In a syringe pump a stepper motor turns a lead screw through one pair of gears. This is the small gear on the motor's shaft. All distances are from the motor's mounting face.

- Shaft: 5 mm across, round up to 5 mm, then with a flat (4.5 mm across it) up to its end at 20 mm.
- Mating wheel: acetal, 72 teeth, module 0.6, 20 degrees, 44.4 mm over the tips. Its teeth lie between 10 and 15 mm, and its axis is 27.15 mm away.
- Ratio 4:1, both directions, up to about 130 rpm.
- Torque: 22 N mm in normal work, 75 N mm if the motor stalls.
- It must not creep along the shaft over years of stepping.
- Dry, closed case; it should run quietly.
- 10,000 a year.

A ratio of 4:1 to 72 teeth gives 18 teeth and a 10.8 mm pitch circle. At stall the tooth force is 75 / 5.4 = 14 N. Over the 5 mm of shared width that is about 15 N/mm² at the tooth root, which plain nylon carries. Nylon also runs quietly on acetal and wears less than acetal on itself. It is moulded in one shot.

The bore is a D, 4.92 mm across and 4.44 over the flat, so it presses onto the shaft. I don't rely on the press alone. The hub ends 5.1 mm from the motor's face, just short of where the flat ends, so the gear cannot move inward. A 13.5 mm flange lies behind the wheel with 0.6 mm to spare and stops it coming off.

The teeth are 6.6 mm wide and overlap the wheel at both sides. They are thinned by 0.08 module for backlash.

The part in CadQuery (millimetres):

```python
"""Pinion. Trapped on its shaft: the hub meets the end of the flat, and the flange lies behind the wheel.

z = 0 is the outer end of the teeth (GEAR_X), 16 mm from the motor's mounting face (LEFT_X); z runs toward the motor.
"""

from math import acos, cos, pi, radians, sin, sqrt, tan
import cadquery as cq

DRAFT = 1
JOURNAL = 5
MODULE = 0.6
PINION_TEETH = 18
PINION_W = 6.6
GEAR_X = -101
SHAFT_ROUND = 5
SHAFT_FLAT = 4.5
LEFT_X = -85


def post(d, z0, z1):
    """A round boss, d across at z0, that narrows by its draft toward z1."""
    return cq.Workplane("XY", origin=(0, 0, z0)).circle(d / 2).extrude(z1 - z0, taper=DRAFT)


def gear(module, teeth, width):
    """Involute teeth of 20 degrees, thinned by 0.08 module for backlash; one tooth points along x."""
    pitch = module * teeth / 2
    base, root, tip = pitch * cos(radians(20)), pitch - 1.25 * module, pitch + module
    involute = lambda r: tan(acos(min(base / r, 1))) - acos(min(base / r, 1))
    half = lambda r: (pi / 2 - 0.08) / teeth + involute(pitch) - involute(r)

    def at(r, side, k):
        angle = 2 * pi * k / teeth + side * half(r)
        return r * cos(angle), r * sin(angle)

    wheel = cq.Workplane("XY").moveTo(*at(root, -1, 0))
    for k in range(teeth):
        if k:
            wheel = wheel.lineTo(*at(root, -1, k))
        wheel = (
            wheel.lineTo(*at(base, -1, k))
            .threePointArc(at(pitch, -1, k), at(tip, -1, k))
            .lineTo(*at(tip, 1, k))
            .threePointArc(at(pitch, 1, k), at(base, 1, k))
            .lineTo(*at(root, 1, k))
        )
    return wheel.close().extrude(width)


def d_shaft(d, flat, length):
    y = flat - d / 2
    x = sqrt((d / 2) ** 2 - y**2)
    return cq.Workplane("XY").moveTo(-x, y).threePointArc((0, -d / 2), (x, y)).close().extrude(length)


hub = LEFT_X - SHAFT_ROUND - GEAR_X - 0.1
result = (
    gear(MODULE, PINION_TEETH, PINION_W)
    .union(post(13.5, PINION_W, PINION_W + 1.5))
    .union(post(8.5, PINION_W, hub))
    .cut(d_shaft(JOURNAL - 0.08, SHAFT_FLAT - 0.06, hub))
)
```
